Close a greased worm gear case and carry the outer end of its wheel shaft. Datum: wheel axis, and the case's rim face; x runs along the worm, whose axis is at y = 23.8 mm.

The rim follows a 24 mm radius, with a straight-sided run from x = -13 to 17 out to y = 30.5. Inside it is a milled register, 44.8 mm across and 2.3 mm deep, open toward the worm. M3 threads lie at (-8.5, 32.5), (24.5, 13.5), (23, -13) and (-24, -13.5). A 1 mm foam gasket on the rim wants squeezing to 0.7 mm.

The shaft's 6 mm journal runs from 5.5 mm below the face to 0.8 mm above, in a 6 x 10 x 6 mm bush that sees up to 350 N sideways. The wheel's rim, 36 to 43 mm across, comes to 2.5 mm below the face; its web lies 5.5 mm below. Wheel spray outside. 10,000 a year.

The bush must sit true to the case, and screws in clearance holes won't do that. So a lip on the underside, 44.76 mm across, centres the cover in the register. It leaves out 110° on the worm's side, where the register has no wall, and stops 0.5 mm above the wheel's rim.

I mould it in PBT with 30% glass, which is stiff, takes up little water and stands grease. The plate is 2 mm thick. In the middle a 14 mm hub dips into the wheel's dish and holds the bush by a press fit, 0.7 mm clear of the web; a low boss outside leaves 3 mm of floor over it. At 350 N away from the worm the lip's 1.5 mm of bearing height sees about 350 / (44.8 x 1.5) = 5 MPa. Toward the worm only the lip's two ends bear, together 44.8 x (1 - sin 55°) = 8.1 mm wide, at about 350 / (8.1 x 1.5) = 29 MPa. That doesn't crush this PBT, which takes over 100 MPa in compression, but it bends the lip: 350 / 8.1 = 43 N on each mm, 1.45 mm below the plate, puts 43 x 1.45 x 6 / 1.6² = 146 MPa on its 1.6 mm root, and this PBT breaks at about 130 MPa. So as drawn the cover doesn't stand 350 N toward the worm. Each screw hole must be opened to take a steel sleeve, 3.4 mm inside, 4.4 mm outside and 2.7 mm long, flush with plate and pad, so that the screws' grip doesn't creep away. At 1 kN a screw (about 0.6 N m) and a friction of 0.15 the four then hold 4 x 1000 x 0.15 = 600 N, and the lip need only centre the cover.

Four 0.7 mm pads round the screws land on the case's ears, so the foam is squeezed by 30% however hard the screws are tightened.

CAD program (build123d, mm):

```python
"""Gear cover. z = 0 is the plate's underside, 0.7 mm above the case's rim face; z points out of the case."""

import math
from build123d import *

SLIP = 0.04  # clearance of a pilot in its bore
TIGHT = 0.07  # interference of the bush in its moulded seat
COVER_BUSH = (6, 10, 6)  # ISO 2795
CASE_R = 24
CASE_LEFT, CASE_RIGHT, CASE_BACK_Y = -13, 17, 30.5
EAR_R, EAR_BLEND, BACK_BLEND = 3.8, 2.5, 12
EARS = [(-8.5, 32.5), (24.5, 13.5), (23, -13), (-24, -13.5)]
REGISTER_D = 44.8
GASKET_GAP = 0.7
COVER_PAD_D = 5.4
GASKET_PLAY = 0.1
COVER_T = 2
COVER_CLEAR = 3.4
COVER_BOSS_D, COVER_BOSS_TOP_D, COVER_BOSS_H, COVER_DIMPLE_D = 9.5, 6.5, 2, 4
COVER_LIP_R, COVER_LIP_W, COVER_LIP_H, COVER_LIP_GAP = (REGISTER_D - SLIP) / 2, 1.6, 2.7, 110
COVER_HUB_D, COVER_HUB = 14, 5.5  # holds the wheel shaft's second bush
DOWN = (Align.CENTER, Align.CENTER, Align.MAX)


def polar(radius, degrees):
    return radius * math.cos(math.radians(degrees)), radius * math.sin(math.radians(degrees))


def outline(points, plane=Plane.XY):
    with BuildSketch(plane) as sketch:
        with BuildLine():
            Polyline(*points, close=True)
        make_face()
    return sketch.sketch


def half_section(points, frame=Plane.XY):
    """Half the section of a round piece, from (radius, z) points; it is revolved about the frame's z."""
    return outline(points, Plane(frame.origin, x_dir=frame.x_dir, z_dir=-frame.y_dir))


def discs(diameter, points, z):
    with BuildSketch(Plane.XY.offset(z)) as sketch:
        with Locations(*points):
            Circle(diameter / 2)
    return sketch.sketch


def case_outline(z, ears=EARS):
    with BuildSketch(Plane.XY.offset(z)) as case:
        Circle(CASE_R)
        add(outline([(CASE_LEFT, 0), (CASE_RIGHT, 0), (CASE_RIGHT, CASE_BACK_Y), (CASE_LEFT, CASE_BACK_Y)]))
        for x, y in ears:
            with Locations((x, y)):
                Circle(EAR_R)
            if y < CASE_R:
                with Locations(Location((x * 0.85, y * 0.85), math.degrees(math.atan2(y, x)))):
                    Rectangle(0.3 * math.hypot(x, y), 2 * EAR_R)
        if ears == EARS:  # the two ears by the worm run out into the straight sides
            x, y = EARS[0]
            add(outline([(CASE_LEFT, CASE_BACK_Y - 1), (x + 11, CASE_BACK_Y - 1), (x + 11, CASE_BACK_Y), (x + polar(EAR_R, 60)[0], y + polar(EAR_R, 60)[1]),
                         (x + polar(EAR_R, 160)[0], y + polar(EAR_R, 160)[1]), (CASE_LEFT, CASE_BACK_Y)]))
            fillet(case.vertices().sort_by_distance((x + 11, CASE_BACK_Y, 0))[0], BACK_BLEND)
            x, y = EARS[1]
            add(outline([(CASE_RIGHT - 1, y), (x, y), (x + polar(EAR_R, 60)[0], y + polar(EAR_R, 60)[1]), (CASE_RIGHT, y + 8.5), (CASE_RIGHT - 1, y + 8.5)]))
            fillet(case.vertices().sort_by_distance((CASE_RIGHT, y + 8.5, 0))[0], EAR_BLEND)
        roots = [v for v in case.vertices() if abs(math.hypot(v.X, v.Y) - CASE_R) < 0.01 and abs(v.Y) > 1]
        fillet(roots, EAR_BLEND)
        fillet([v for v in case.vertices() if abs(v.Y - CASE_BACK_Y) < 0.01 and (abs(v.X - CASE_RIGHT) < 0.01 or abs(v.X - CASE_LEFT) < 0.01 and ears != EARS)], 1.5)
    return case.sketch


with BuildPart() as cover:
    extrude(case_outline(0), amount=COVER_T)
    chamfer(cover.faces().sort_by(Axis.Z)[-1].edges(), 0.4)
    extrude(discs(COVER_PAD_D, EARS, 0), amount=-GASKET_GAP)
    Cylinder(CASE_R + GASKET_PLAY, GASKET_GAP, align=DOWN, mode=Mode.SUBTRACT)  # the pads stay outside the gasket's round
    top = COVER_T + COVER_BOSS_H
    revolve(half_section([(0, -COVER_HUB), (COVER_HUB_D / 2, -COVER_HUB), (COVER_HUB_D / 2 + 0.1, -0.5), (COVER_HUB_D / 2 + 0.6, 0), (COVER_BOSS_D / 2, COVER_T),
                          (COVER_BOSS_TOP_D / 2 + 0.3, COVER_T + 0.7), (COVER_BOSS_TOP_D / 2, top - 0.4), (COVER_BOSS_TOP_D / 2 - 0.4, top), (COVER_DIMPLE_D / 2 + 0.3, top),
                          (COVER_DIMPLE_D / 2, top - 0.5), (0, top - 0.5)]), Axis.Z)
    seat, floor = (COVER_BUSH[1] - TIGHT) / 2, COVER_BUSH[2] - COVER_HUB
    revolve(half_section([(0, -COVER_HUB), (seat + 0.3, -COVER_HUB), (seat, 0.3 - COVER_HUB), (seat, floor), (0, floor)]), Axis.Z, mode=Mode.SUBTRACT)
    lip = [(COVER_LIP_R - COVER_LIP_W, 0), (COVER_LIP_R - COVER_LIP_W + 0.1, -COVER_LIP_H), (COVER_LIP_R - 0.3, -COVER_LIP_H), (COVER_LIP_R, 0.5 - COVER_LIP_H), (COVER_LIP_R, 0)]
    revolve(Rot(0, 0, 90 + COVER_LIP_GAP / 2) * half_section(lip), Axis.Z, 360 - COVER_LIP_GAP)  # it centres the cover in the case's register
    extrude(discs(COVER_CLEAR, EARS, 0), amount=COVER_T, both=True, mode=Mode.SUBTRACT)

result = cover.part
```
